This lower case of a small steering servo carries motor, gears and electronics; 100,000 yearly. From the base's middle, in mm, it meets: the cover at z=15.7 (32.2×14.9, inside 30.5 between its end walls and 8 across between its screw posts, 1.4 screws from below at ±14,±5.4); at x=−8.4 a 12.5 long motor, 12 across with flats 10 apart in x, face z=13.6, 4 mm pilot, M1.6 screws at y=±4.5, 2.4 mm pinion to z=15.6, then a 1.2 gear pin from z=17.2 in a turning 12.1 cup above z=15.65, bored 5.8 to z=16.2, then 4.3 to z=19.4; at x=−1.2 a 1.2 pin from z=12.5 with a 12.8 gear at z=14.6; at x=8.1 a 5×8×2 bearing at z=16, in a 12.8 gear that turns from the same height up, above a 9.4×3.6 potentiometer with 4 mm pilot, a 2.5 shaft up through the bearing into that gear, and screws at x=3.8,y=±4.3; a 14.4×12.2×0.8 board at x=5.1,z=6.6; a 30.3×13 lid below z=1.3; and a three-wire grommet, 5.5 wide, at z=2.9 in the +x wall. The bearing takes 70 N sideways and 100 N down.

Motor, pins and bearing must keep their distances, so one deck carries them all and is moulded in one with the walls, in PA6-GF30 for stiffness. It is 1.3 mm thick and ribbed below, and thinned to 0.8 mm where the motor sits.

The upper pin stands directly over the motor's pinion. A hood therefore bridges the pinion, 3.9 mm across where it passes up the turning cup, which leaves 0.2 mm all round. It is open towards the large gear and buttressed behind. The pins push into blind 1.2 mm seats.

The bearing slides on a 4.99 mm post and rests on a 5.5 mm shoulder, which touches only its inner ring.

Everything below the deck goes in through the open base. Ledges and ramped guides locate the board, and the wires' notch runs down to the base, so the part needs no slide. Four tenons beside the screw posts register the cover with 0.02 mm of play.

The part in build123d (millimetres):

```python
"""Tub."""

import math
from collections import namedtuple
from build123d import *

CASE_L = 32.3
CASE_W = 15
CORNER_R = 1
SEAM_Z = 15.7
FOOT_H, FOOT_SIZE = 0.2, 1.7
DRAFT = 0.5
WALL = 0.9
TUB_WALL = 1.3
ROOM_L, ROOM_W = CASE_L - 2 * WALL, CASE_W - 2 * WALL
WELL_L, WELL_W = CASE_L - 2 * TUB_WALL, CASE_W - 2 * TUB_WALL
DECK_Z, DECK_T = 14.4, 1.3  # the top of the tub's deck, sunk below the seam
WELL_Z = DECK_Z - DECK_T
LID_L = 30.3
LID_W = 13
FLOOR_Z = 1.3
LID_LEAD_IN = 0.1
TENON_Y, TENON_H, TENON_PLAY = 2.2, 0.8, 0.02  # four tenons register the cover on the tub
LEAD_IN = 0.3
PLAY, RELIEF = 0.05, 0.1  # round spigots and pilots, and where faces must not rub
FLOAT = 0.15  # end play of gears and board, so that the case screws never clamp them
EAR_Z = 19.5
OUTPUT_X = 8.1
LAST_CENTRES, CENTRES = 9.3, 7.2
CENTRE_X = OUTPUT_X - LAST_CENTRES
MOTOR_X = CENTRE_X - CENTRES
Teeth = namedtuple("Teeth", "module count shift tip_d foot_d turn")
WHEEL_1 = Teeth(0.2, 63, -0.71, 12.8, 12.03, 0)
FACE_1 = 0.7
LEVEL_GAP, GEAR_GAP = FLOAT + 0.2, 0.2  # between two levels, and between a gear and the tub
WHEEL_1_Z = DECK_Z + GEAR_GAP
WHEEL_2_Z = WHEEL_1_Z + FACE_1 + LEVEL_GAP
Pin = namedtuple("Pin", "x foot length")
CENTRE_PIN, END_PIN = Pin(CENTRE_X, 12.5, 14), Pin(MOTOR_X, 17.2, 10)
PIN_D = 1.2
PIN_BOSS_D = 3.4
HOOD_D, HOOD_FOOT_D, HOOD_ROOM_D, BUTTRESS_W = 3.9, 5.4, 2.8, 4.6
HOOD_ROOM_Z, HOOD_FOOT_Z, HOOD_TOP_Z = 15.8, 16, 19.4
GEAR_1_LIFT = SEAM_Z + PLAY - WHEEL_1_Z  # gear 1 comes in so high, over the tub's rim and under the hood
HOOD_ROOF_Z = WHEEL_1_Z + GEAR_1_LIFT + FACE_1 + RELIEF
HOOD_MOUTH = CENTRES - WHEEL_1.tip_d / 2 - GEAR_GAP  # from the motor's axis to the open side
Bearing = namedtuple("Bearing", "bore outside width ring balls")
LOWER = Bearing(5, 8, 2, 0.4, 13)
LOWER_Z = 16
SHOULDER = 0.25  # what a shoulder covers of a bearing's ring
JOURNAL_PLAY = 0.01
MOTOR_D = 12
MOTOR_FLATS = 10
MOTOR_BOSS_D = 4
MOTOR_HOLES = 9
RIB_T, RIB_H = 0.8, 2
MOTOR_Z = DECK_Z - RIB_T
POT_D = 9.4
POT_H = 3.6
POT_BASE_T = 0.8
POT_BOSS_D = 4
POT_BOSS_H = 0.8
POT_EAR_X, POT_EAR_Y, POT_EAR_D = -4.3, 4.3, 2.8
POT_CLEAR_D = 2.9
POT_Z = WELL_Z - POT_H
Screw = namedtuple("Screw", "d length head_d head_h point tip_d")
CASE_SCREW = Screw(1.4, 20, 2.5, 0.5, 0.5, 0.9)
SCREW_X = 14
SCREW_Y = 5.4
SCREW_SEAT_Z = 0.5
CLEAR_D, PILOT_D, MOTOR_CLEAR_D = 1.5, 1.15, 1.8
PILOT_CHAMFER = 0.15
BOSS_R, TUNNEL_R = 1.4, 1.6
BOARD_L = 14.4
BOARD_T = 0.8
BOARD_X, BOARD_Z = 5.1, 6.6
LEDGE_L = 1
LEDGE_Y = 5
GUIDE_T, GUIDE_RAMP = 1.2, 0.5
LEAD_D, LEAD_Z = 1.3, 2.9
GROMMET_WALL = 0.8
GROMMET_R = 1
NOTCH_W, NOTCH_Z = 3 * LEAD_D + 2 * GROMMET_WALL, LEAD_Z + LEAD_D / 2 + GROMMET_WALL


def level(z):
    return Plane.XY.offset(z)


def lean(height):
    """What the draft takes from a width over that height."""
    return 2 * height * math.tan(math.radians(DRAFT))


def rod(d, z0, z1, at=((0, 0),), mode=Mode.ADD, taper=0):
    """Round bosses or holes in the part that is being built, from z0 to z1."""
    with BuildSketch(level(z0), mode=Mode.PRIVATE) as outline:
        with Locations(*at):
            Circle(d / 2)
    extrude(outline.sketch, amount=z1 - z0, taper=taper, mode=mode)


def mouth(d, z, way, size=LEAD_IN, at=((0, 0),)):
    """A lead-in chamfer on holes that start at z and run up (1) or down (-1)."""
    with Locations(*[(x, y, z + way * size / 2) for x, y in at]):
        Cone(d / 2 + size * (way > 0), d / 2 + size * (way < 0), size, mode=Mode.SUBTRACT)


def pin_seat(pin, z, floor_z, lead_in):
    """A blind seat from its mouth at z to its floor."""
    rod(PIN_D, z, floor_z, [(pin.x, 0)], Mode.SUBTRACT)
    mouth(PIN_D, z, math.copysign(1, floor_z - z), lead_in, [(pin.x, 0)])


def circles(builder, d):
    return builder.edges().filter_by(GeomType.CIRCLE).filter_by(lambda edge: math.isclose(2 * edge.radius, d))


def flatted(d, flats, z):
    """A round with two flats, at height z."""
    with BuildSketch(level(z), mode=Mode.PRIVATE) as outline:
        Circle(d / 2)
        Rectangle(flats, 2 * d, mode=Mode.INTERSECT)
    return outline.sketch


CORNERS = [(i * SCREW_X, j * SCREW_Y) for i in (-1, 1) for j in (-1, 1)]
MOTOR_SCREWS = [(MOTOR_X, j * MOTOR_HOLES / 2) for j in (-1, 1)]
POT_SCREWS = [(OUTPUT_X + POT_EAR_X, j * POT_EAR_Y) for j in (-1, 1)]
AT_OUTPUT, AT_CENTRE, AT_MOTOR = [(OUTPUT_X, 0)], [(CENTRE_X, 0)], [(MOTOR_X, 0)]
SEAM_L, SEAM_W = CASE_L - lean(EAR_Z - SEAM_Z), CASE_W - lean(EAR_Z - SEAM_Z)


def corner_posts(r, z):
    """Four posts that reach r past the case screws and run out into the corners."""
    size = 4 * r
    with BuildSketch(level(z), mode=Mode.PRIVATE) as outline:
        with GridLocations(2 * (SCREW_X - r) + size, 2 * (SCREW_Y - r) + size, 2, 2):
            RectangleRounded(size, size, r)
    return outline.sketch


def notch(grow=0, bottom=0):
    """The outline of the lead's notch, across x."""
    with BuildSketch(Plane.YZ, mode=Mode.PRIVATE) as outline:
        with Locations((0, bottom)):
            Rectangle(NOTCH_W + 2 * grow, NOTCH_Z + grow - bottom, align=(Align.CENTER, Align.MIN))
        fillet(outline.vertices().group_by(Axis.Y)[-1], GROMMET_R + grow)
    return outline.sketch


def wall_ribs(x0, x1, z, inner_y=LEDGE_Y):
    """A rib from x0 to x1 on each side wall of the well, at height z."""
    with BuildSketch(level(z), mode=Mode.PRIVATE) as outline:
        with Locations(*[((x0 + x1) / 2, side * (CASE_W / 2 + inner_y) / 2) for side in (-1, 1)]):
            Rectangle(x1 - x0, CASE_W / 2 - inner_y)
    return outline.sketch


def lid_outline(grow, z):
    """Its corners are cut off through the case screws, whose heads bear half on the lid and half on the tub."""
    with BuildSketch(level(z), mode=Mode.PRIVATE) as outline:
        Rectangle(LID_L, LID_W)
        chamfer(outline.vertices(), LID_L / 2 - SCREW_X + LID_W / 2 - SCREW_Y)
        offset(amount=grow)
    return outline.sketch


with BuildPart() as tub:
    with BuildSketch(level(SEAM_Z)):
        RectangleRounded(SEAM_L, SEAM_W, CORNER_R)
    extrude(amount=-SEAM_Z, taper=DRAFT)

    # The base is set back between four corner feet
    with BuildSketch():
        Rectangle(CASE_L, CASE_W)
        with GridLocations(CASE_L, CASE_W, 2, 2):
            Rectangle(2 * FOOT_SIZE, 2 * FOOT_SIZE, mode=Mode.SUBTRACT)
    extrude(amount=FOOT_H, mode=Mode.SUBTRACT)

    # The lid's rebate with its lead-in, room for the screws' heads, and the lead's notch
    extrude(lid_outline(PLAY, 0), amount=FLOOR_Z, mode=Mode.SUBTRACT)
    extrude(lid_outline(PLAY + LID_LEAD_IN, 0), amount=SCREW_SEAT_Z, taper=12, mode=Mode.SUBTRACT)
    rod(CASE_SCREW.head_d + 2 * PLAY, 0, SCREW_SEAT_Z, CORNERS, Mode.SUBTRACT)
    rod(CLEAR_D, 0, FLOOR_Z, CORNERS, Mode.SUBTRACT)
    extrude(Pos(WELL_L / 2, 0, 0) * notch(), amount=2 * TUB_WALL, mode=Mode.SUBTRACT)

    # The well under the deck, less screw tunnels, the board's ledges and its two ramped guides, ribs and bosses
    front, back = BOARD_X - BOARD_L / 2, BOARD_X + BOARD_L / 2
    with BuildPart(mode=Mode.SUBTRACT) as well:
        with BuildSketch(level(WELL_Z)):
            Rectangle(WELL_L, WELL_W)
        extrude(amount=FLOOR_Z - WELL_Z, taper=-DRAFT)
        extrude(corner_posts(TUNNEL_R, WELL_Z), amount=FLOOR_Z + LEAD_IN - WELL_Z, taper=DRAFT, mode=Mode.SUBTRACT)
        extrude(corner_posts(TUNNEL_R - lean(WELL_Z) / 2, FLOOR_Z + LEAD_IN), amount=-LEAD_IN, taper=30, mode=Mode.SUBTRACT)
        for x0, x1 in ((front - RIB_T, front + LEDGE_L), (back - LEDGE_L, SCREW_X - CLEAR_D / 2)):
            extrude(wall_ribs(x0, x1, BOARD_Z + BOARD_T), amount=WELL_Z - BOARD_Z - BOARD_T, taper=-DRAFT, mode=Mode.SUBTRACT)
        with BuildPart(mode=Mode.SUBTRACT) as guides:
            face = front - FLOAT
            extrude(wall_ribs(face - GUIDE_T, face, FLOOR_Z), amount=WELL_Z - FLOOR_Z, taper=-DRAFT)
            ramps = guides.edges().filter_by(Axis.Y).group_by(Axis.Z)[0].group_by(Axis.X)[-1]
            chamfer(ramps, GUIDE_RAMP)
        with BuildSketch(level(WELL_Z)):
            with Locations((MOTOR_X + MOTOR_FLATS / 2 + RELIEF + RIB_T / 2, 0), (OUTPUT_X - POT_D / 2 - RELIEF - RIB_T / 2, 0)):
                Rectangle(RIB_T, CASE_W)
        extrude(amount=-RIB_H, mode=Mode.SUBTRACT)
        rod(PIN_BOSS_D, CENTRE_PIN.foot - RIB_T, WELL_Z, AT_CENTRE, Mode.SUBTRACT)
        with BuildSketch(level(WELL_Z)):
            with Locations(*[(x, math.copysign(POT_EAR_Y + POT_EAR_D / 2, y)) for x, y in POT_SCREWS]):
                SlotCenterToCenter(POT_EAR_D, POT_EAR_D, rotation=90)
            with Locations(*AT_OUTPUT):
                Circle(POT_D / 2 + RELIEF, mode=Mode.SUBTRACT)
        extrude(amount=POT_Z + POT_BASE_T - WELL_Z, mode=Mode.SUBTRACT)

    # Over the deck: posts that the cover stands on, and beside each a tenon
    with BuildSketch(level(SEAM_Z)):
        Rectangle(ROOM_L, ROOM_W)
        add(corner_posts(BOSS_R + PLAY, 0), mode=Mode.SUBTRACT)
        with GridLocations(ROOM_L, 2 * SCREW_Y, 2, 2):
            Rectangle(2 * RIB_T, 2 * (SCREW_Y - TENON_Y), mode=Mode.SUBTRACT)
    extrude(amount=DECK_Z - SEAM_Z, mode=Mode.SUBTRACT)
    with BuildPart() as tenons:
        tenon_end = SCREW_Y - BOSS_R - TENON_PLAY
        with BuildSketch(level(SEAM_Z)):
            with GridLocations(ROOM_L - RIB_T - TENON_PLAY, TENON_Y + tenon_end, 2, 2):
                Rectangle(RIB_T - TENON_PLAY, tenon_end - TENON_Y)
        extrude(amount=TENON_H)
        chamfer(tenons.edges().group_by(Axis.Z)[-1], LEAD_IN)

    # Post for the lower bearing, room for gear 1, and the boss that this runs on
    rod(LOWER.bore + 2 * SHOULDER, DECK_Z, LOWER_Z, AT_OUTPUT)
    rod(LOWER.bore - JOURNAL_PLAY, LOWER_Z, LOWER_Z + LOWER.width - RELIEF, AT_OUTPUT)
    chamfer(circles(tub, LOWER.bore - JOURNAL_PLAY).sort_by(Axis.Z)[-1], LEAD_IN)
    rod(WHEEL_1.tip_d + 2 * GEAR_GAP, DECK_Z, LOWER_Z, AT_CENTRE, Mode.SUBTRACT)
    rod(PIN_BOSS_D, DECK_Z, WHEEL_1_Z, AT_CENTRE)

    # Hood over the motor pinion, open toward gear 1 and buttressed from behind; it carries the end pin
    with BuildPart():
        rod(HOOD_FOOT_D, DECK_Z, HOOD_FOOT_Z, AT_MOTOR)
        rod(HOOD_D, HOOD_FOOT_Z, HOOD_TOP_Z, AT_MOTOR)
        with Locations((MOTOR_X, 0, DECK_Z)):
            Box(ROOM_L / 2 + MOTOR_X, BUTTRESS_W, WHEEL_2_Z - LEVEL_GAP - DECK_Z, align=(Align.MAX, Align.CENTER, Align.MIN))
            with Locations((HOOD_MOUTH, 0, 0)):
                Box(HOOD_FOOT_D, HOOD_FOOT_D, HOOD_ROOF_Z - DECK_Z, align=(Align.MIN, Align.CENTER, Align.MIN), mode=Mode.SUBTRACT)
        rod(HOOD_ROOM_D, DECK_Z, HOOD_ROOM_Z, AT_MOTOR, Mode.SUBTRACT)

    # The motor's pocket, pilot and screw holes
    extrude(Pos(MOTOR_X, 0, 0) * flatted(MOTOR_D + 2 * RELIEF, MOTOR_FLATS + 2 * RELIEF, WELL_Z), amount=MOTOR_Z - WELL_Z, mode=Mode.SUBTRACT)
    rod(MOTOR_BOSS_D, MOTOR_Z, DECK_Z, AT_MOTOR, Mode.SUBTRACT)
    mouth(MOTOR_BOSS_D, MOTOR_Z, 1, PILOT_CHAMFER, AT_MOTOR)
    rod(MOTOR_CLEAR_D, MOTOR_Z, DECK_Z, MOTOR_SCREWS, Mode.SUBTRACT)

    # Pin seats, the potentiometer's pilot and screw holes, and the case screws' ways
    for pin, z in ((CENTRE_PIN, WHEEL_1_Z), (END_PIN, HOOD_TOP_Z)):
        pin_seat(pin, z, pin.foot, PILOT_CHAMFER)
    rod(POT_BOSS_D + PLAY, WELL_Z, WELL_Z + POT_BOSS_H + RELIEF, AT_OUTPUT, Mode.SUBTRACT)
    mouth(POT_BOSS_D + PLAY, WELL_Z, 1, at=AT_OUTPUT)
    rod(POT_CLEAR_D, WELL_Z, LOWER_Z + LOWER.width, AT_OUTPUT, Mode.SUBTRACT)
    rod(PILOT_D, POT_Z, DECK_Z, POT_SCREWS, Mode.SUBTRACT)
    rod(CLEAR_D, FLOOR_Z, SEAM_Z, CORNERS, Mode.SUBTRACT, -DRAFT)

result = tub.part
```
